- Purpose: ties together the upper ends of four standoffs on a racing quadcopter and covers its electronics.
- Datum: centre of the standoff pattern; x right, y forward.
- Standoffs at (±12.5, ±24.5), each with an M3 thread 7.5 mm deep. M3 x 8 screws come from above, with heads 5.5 mm across.
- At the tail, an antenna mount rises through the plate's level with a round boss of 10 mm radius, centred at (0, -30.6). It stands 2 mm above the standoffs' ends.
- A video transmitter giving off up to 4 W lies 4 mm below and needs moving air.
- The camera and antenna mounts load each standoff pair with about 1 N; crashes add more.
- Every gram counts.
- Needed: 400 a year.

Loads in flight are small, so mass and air decide the shape. At 2 mm the plate is level with the antenna mount's boss, and an M3 x 8 screw still has 6 mm in the standoff without touching bottom.

A rhombus and four triangles are cut out, leaving a lattice with bars about 4 mm wide that brace the four screws diagonally. The openings let air past the transmitter. Their upper edges are chamfered 0.5 mm. The tail is hollowed to a 10.3 mm radius, 0.3 mm clear of the boss. The other edges are hollow arcs between lobes of 3.6 mm radius, which leave 2 mm of metal round each 3.2 mm hole. Two small slots stand near the tail. The plate is aluminium 7075-T6, drilled and routed from sheet, then tumbled and anodised.

The model, in FreeCAD:

```python
"""Top plate."""

import FreeCAD as App
import Part
from FreeCAD import Vector
from math import acos, atan2, cos, dist, pi, sin

POST_X, POST_Y = 12.5, 24.5
CORNERS = [(1, -1), (1, 1), (-1, 1), (-1, -1)]  # rear right, front right, front left, rear left
M3_CLEAR = 3.2
PLATE_T = 2
TOP_LOBE, TOP_WAIST_R, TOP_NOSE_R, TOP_TAIL_R = 3.6, 72, 20, 10.3
TOP_CHAMFER, WINDOW_R = 0.5, 1
TOP_RHOMBUS = [(0, -0.9), (2.3, 3.5), (0, 7.9), (-2.3, 3.5)]  # centres of the windows' corners
TOP_TRIANGLES = [[(7.3, 7.4), (8.8, 19.4), (3.2, 15.8)], [(7.4, -0.3), (3.4, -7.5), (8.9, -14.8)]]
TIE_SLOT_AT, TIE_SLOT = (2.5, -15.3), (4.8, 1.7)


def quarters(x, y):
    return [(i * x, j * y) for i, j in CORNERS]


def hollow(a, b, radius):
    """The hollow arc, outside an anticlockwise outline, that touches the lobes a and b (x, y, r)."""
    span, ra, rb = dist(a[:2], b[:2]), a[2] + radius, b[2] + radius
    turn = atan2(b[1] - a[1], b[0] - a[0]) - acos((ra * ra + span * span - rb * rb) / (2 * ra * span))
    return (a[0] + ra * cos(turn), a[1] + ra * sin(turn), -radius)


def belt(circles):
    """The face inside a belt that runs anticlockwise round the circles (x, y, r); r is negative for a hollow."""
    following = circles[1:] + circles[:1]
    outs, edges = [], []
    for a, b in zip(circles, following):
        lean = (a[2] - b[2]) / dist(a[:2], b[:2])
        outs.append(atan2(b[1] - a[1], b[0] - a[0]) - acos(lean if abs(lean) < 1 - 1e-9 else round(lean)))
    for (x, y, r), b, enter, out in zip(circles, following, outs[-1:] + outs[:-1], outs):
        turn = (out - enter) % (2 * pi)
        if r < 0:
            turn -= 2 * pi
        start, middle, leave = [Vector(x + r * cos(t), y + r * sin(t), 0) for t in (enter, enter + turn / 2, out)]
        edges.append(Part.Arc(start, middle, leave).toShape())
        arrive = Vector(b[0] + b[2] * cos(out), b[1] + b[2] * sin(out), 0)
        if (arrive - leave).Length > 1e-6:
            edges.append(Part.makeLine(leave, arrive))
    return Part.Face(Part.Wire(edges))


def lobed(lobes, radii):
    """The face whose lobes (x, y, r) are joined by hollow arcs of these radii."""
    return belt([c for a, b, r in zip(lobes, lobes[1:] + lobes[:1], radii) for c in (a, hollow(a, b, r))])


POST_HOLES = quarters(POST_X, POST_Y)


def top_outline():
    return lobed([(x, y, TOP_LOBE) for x, y in POST_HOLES], [TOP_WAIST_R, TOP_NOSE_R, TOP_WAIST_R, TOP_TAIL_R])


def top_windows():
    """The lattice: a rhombus between four triangles."""
    mirrored = [[(-x, y) for x, y in reversed(corners)] for corners in TOP_TRIANGLES]
    return [belt([(x, y, WINDOW_R) for x, y in corners]) for corners in [TOP_RHOMBUS, *TOP_TRIANGLES, *mirrored]]


up = Vector(0, 0, PLATE_T)
plate = top_outline().extrude(up).cut([window.extrude(up) for window in top_windows()])

top = max(plate.Faces, key=lambda f: f.CenterOfMass.z)
inner_wires = [w for w in top.Wires if not w.isSame(top.OuterWire)]
plate = plate.makeChamfer(TOP_CHAMFER, [edge for window in inner_wires for edge in window.Edges])

slot_r = TIE_SLOT[1] / 2
slot_reach = TIE_SLOT[0] / 2 - slot_r
cutters = []
for x, y in [TIE_SLOT_AT, (-TIE_SLOT_AT[0], TIE_SLOT_AT[1])]:
    cutters.append(belt([(x, y + slot_reach, slot_r), (x, y - slot_reach, slot_r)]).extrude(up))
for x, y in POST_HOLES:
    cutters.append(Part.makeCylinder(M3_CLEAR / 2, PLATE_T + 2, Vector(x, y, -1)))

result = plate.cut(cutters)
Part.show(result)
```
